As a contactor closes, its armature must also lift a small slider that works the control contacts. This part reaches from the armature to that slider.

- Heights are measured from the hinge axis, square to the armature's short leg. The leg is 70 mm wide, and its underside is 20 mm below the axis.
- The underside has two M6 threads, 44 mm from the axis. One is 20 mm from the leg's middle toward the slider, the other 10 mm away from it.
- The slider's foot measures 12 mm along the leg and 11.5 mm across. Its centre is also 44 mm from the axis, and 96 mm from the leg's middle. At rest it is 8 mm below the axis.
- The leg swings up 7°. What it carries tilts with it and bears on the foot's edge farthest from the axis, so the slider is lifted 6.1 mm. The slider pushes back with up to 28 N.
- Up to 200 operations an hour, dusty air, no oil.
- Yearly quantity: 1,500.

The slider stands well to the side of the leg, and its foot is 12 mm higher than the leg's underside. A flat strip bolted underneath would pass below it, so the strip is cranked up by 12 mm. The crank starts 44 mm from the middle, 9 mm clear of the leg's edge.

I use 3 mm DC01, 20 mm wide, laser-cut and bent twice with an inside radius of 3 mm. Zinc protects it.

The slider pushes the strip away from the leg, so the weakest section is at the nearer 6.6 mm bolt hole, 76 mm from the load. There 13.4 mm of width is left, and the stress is 28 × 76 / (13.4 × 3² / 6) = 106 MPa, which the steel can take again and again.

The raised end is flat and level with the foot at rest. Its 20 mm width leaves 4 mm on each side of the foot, room for the small shift as the leg swings. The tip is rounded and ends 114 mm from the middle.

CAD program (build123d, mm):

```python
"""Striker. z is the height from the hinge axis; y starts at the leg's middle, with the slider toward -y; x = 0 is the strip's middle, 44 mm from the axis."""

from math import radians, sin, tan
from build123d import *

SIDES = (-1, 1)
ARM_T = 10
TAIL_DROP = 10
STRIKER_T, STRIKER_W, STRIKER_TOP, STRIKER_END, STRIKER_BOLTS = 3, 20, -8, -114, (-20, 10)
HANG = (Align.CENTER, Align.CENTER, Align.MAX)
CUT = Mode.SUBTRACT


def rounded(points, closed):
    """Lines through (x, y) or (x, y, corner radius)."""
    p, edges, last = [Vector(*q[:2]) for q in points], [], None
    for i, q in enumerate(points):
        start = end = p[i]
        if len(q) > 2:
            a, b = (p[i - 1] - p[i]).normalized(), (p[(i + 1) % len(p)] - p[i]).normalized()
            half = radians(a.get_angle(b)) / 2
            start, end = p[i] + a * q[2] / tan(half), p[i] + b * q[2] / tan(half)
        if last is None:
            first = start
        elif (start - last).length > 1e-6:
            edges.append(Edge.make_line(last, start))
        if len(q) > 2:
            edges.append(Edge.make_three_point_arc(start, p[i] + (a + b).normalized() * (q[2] / sin(half) - q[2]), end))
        last = end
    return Wire(edges + [Edge.make_line(last, first)] * closed)


def outline(*points, mode=Mode.ADD):
    """Sketches a polygon, anticlockwise, with its corner radii."""
    add(Face(rounded(points, True)), mode=mode)


def bent(t, r, *points):
    """Sketches the section of a strip along its middle line; r is the inside radius unless a corner names its own."""
    p, rims = [Vector(*q[:2]) for q in points], ([], [])
    ways = [(b - a).normalized() for a, b in zip(p, p[1:])]
    for q, at, a, b in zip(points, p, ways[:1] + ways, ways + ways[-1:]):
        turn, inside = a.cross(b).Z, q[2] if len(q) > 2 else r
        for s, rim in zip(SIDES, rims):
            corner = at + Vector(0, 0, s * t / 2).cross(a + b) / (1 + a.dot(b))
            rim.append((corner.X, corner.Y) + ((inside + t * (s * turn < 0),) if abs(turn) > 1e-6 else ()))
    outline(*rims[0], *rims[1][::-1])


def holes(d, depth, places):
    """Holes that go in along -z of each place."""
    with Locations(*places):
        Cylinder(d / 2, depth, align=HANG, mode=CUT)


t, end = STRIKER_T, STRIKER_END + STRIKER_W / 2
low, high = -TAIL_DROP - ARM_T - t / 2, STRIKER_TOP - t / 2
with BuildPart() as p:
    with BuildSketch(Plane.YZ):
        bent(t, t, (20, low), (-45, low), (-65, high), (end, high))
    extrude(amount=STRIKER_W / 2, both=True)
    with Locations((0, end, high)):
        Cylinder(STRIKER_W / 2, t)
    holes(6.6, t, [Pos(0, y, low + t / 2) for y in STRIKER_BOLTS])

result = p.part
```
